- The removable front left part of a rover's roof, over battery and boards.
- Datum: the axis of a 30 mm upright neck on the body's middle line; x forward, y left.
- Supports, 20 mm wide, under a 1 mm gasket: rails at y 182 and -182; a front cross member at x 341; a middle one at x -27, which carries only the last 4 mm of this lid's rear edge. A ledge round the neck, x -17 to 21, y -20 to 20, is level with them. A flat bar, y -20 to 20, x 22 to 330, joins lid and right half, clear of the frame. Rail and cross member take M3 nuts in slots; the bar can be tapped.
- The body ends at x 351 and y 195. A rear lid adjoins at x -21, and a strip of it reaches the neck's back within y 15.
- A bar 52 mm wide crosses over the neck, 7 mm above the gasket. It stays on when the lid is removed.
- Load: 20 N anywhere on top.
- Sun, snow, rain.
- 10 a year.

The crossing bar decides how this lid comes off: it can't lift, so it must slide forward first. That calls for a flat sheet with flush screws. At 3 mm thick it leaves 4 mm under the bar.

The neck's cut-out is open toward the rear. Behind the axis the sheet stops 15.5 mm from the middle line, which frees the neck and leaves room for the rear lid's strip. The front edge overhangs the body by 10 mm, so drips fall clear of the joint.

Seven countersunk M3 screws press it on the gasket: three on the rail, one on the front member and three in the middle bar. The middle bar ends short of the frame, so a 20 N load spans the full 344 mm between the rails: a strip 100 mm wide sees 1,720 / 150 = 11.5 MPa.

The rear edge isn't tight against rain as drawn. Its nearest screws lie 52 mm ahead of it and 172 mm apart. As a beam 52 mm wide, with E at 2,000 MPa, it bows up by 5 x 2 x 172³ / (384 x 2,000 x 117) = 0.6 mm when the foam pushes with only 2 N. Screws at the edge would lie under the crossing bar, out of reach. The lid must get two aluminium hooks under the sheet, at y 70 and 130, each held by a flush M3 screw. Their bevelled toes enter the slot in the middle member's front face as the lid slides home, and draw the edge down on the gasket.

ASA stands up to sunlight. The outline and holes are milled, then the holes are countersunk. ASA must not be laser-cut: it melts at the edges and gives off hydrogen cyanide.

CAD program (CadQuery, mm):

```python
"""Lid. The neck's axis, the brief's datum, stands here at x = -116, y = 0; the sheet's underside is z = 0."""

import cadquery as cq

FRONT = 235
HALF_WIDTH, SKIN, SEAM = 195, 3, 0.4
ROOF_OVERHANG, NECK_HOLE = 10, 31
ROOF_SEAM_Y = -10
BATTEN_SCREWS = (-82, 44, 181)
LID_SCREWS = (-85, 50, 190)
LID_SEAM_X = -137  # the lids meet over the middle cross member
PROFILE = 20
FRAME_Y = HALF_WIDTH - SKIN
RAIL_Y = FRAME_Y - PROFILE / 2
FRONT_CROSS_X = FRONT - PROFILE / 2
LID_HOLES = [(x, RAIL_Y) for x in LID_SCREWS] + [(FRONT_CROSS_X, 30)]
SEAM_HOLES = [(x, -ROOF_SEAM_Y) for x in BATTEN_SCREWS]
CLEAR = {3: 3.4}
COUNTERSINK = 6.8
BAR_X = -116
LID_ENDS = (LID_SEAM_X + SEAM / 2, FRONT + ROOF_OVERHANG)


def make_lid():
    """The roof's left half is parted under the bar, so that each lid slides out while the bar stays on"""
    back, front = LID_ENDS
    sheet = cq.Workplane("XY", origin=(back, SEAM / 2, 0)).box(
        front - back, HALF_WIDTH - SEAM / 2, SKIN, centered=False
    )
    neck = cq.Workplane("XY", origin=(BAR_X, 0, 0)).circle(NECK_HOLE / 2).extrude(SKIN)
    slot = (
        cq.Workplane("XY")
        .moveTo(LID_SEAM_X, 0)
        .lineTo(BAR_X, 0)
        .lineTo(BAR_X, NECK_HOLE / 2)
        .lineTo(LID_SEAM_X, NECK_HOLE / 2)
        .close()
        .extrude(SKIN)
    )
    return (
        sheet.cut(slot)
        .cut(neck)
        .faces(">Z")
        .workplane(origin=(0, 0, SKIN))
        .pushPoints(LID_HOLES + SEAM_HOLES)
        .cskHole(CLEAR[3], COUNTERSINK, 90)
    )


result = make_lid()
```
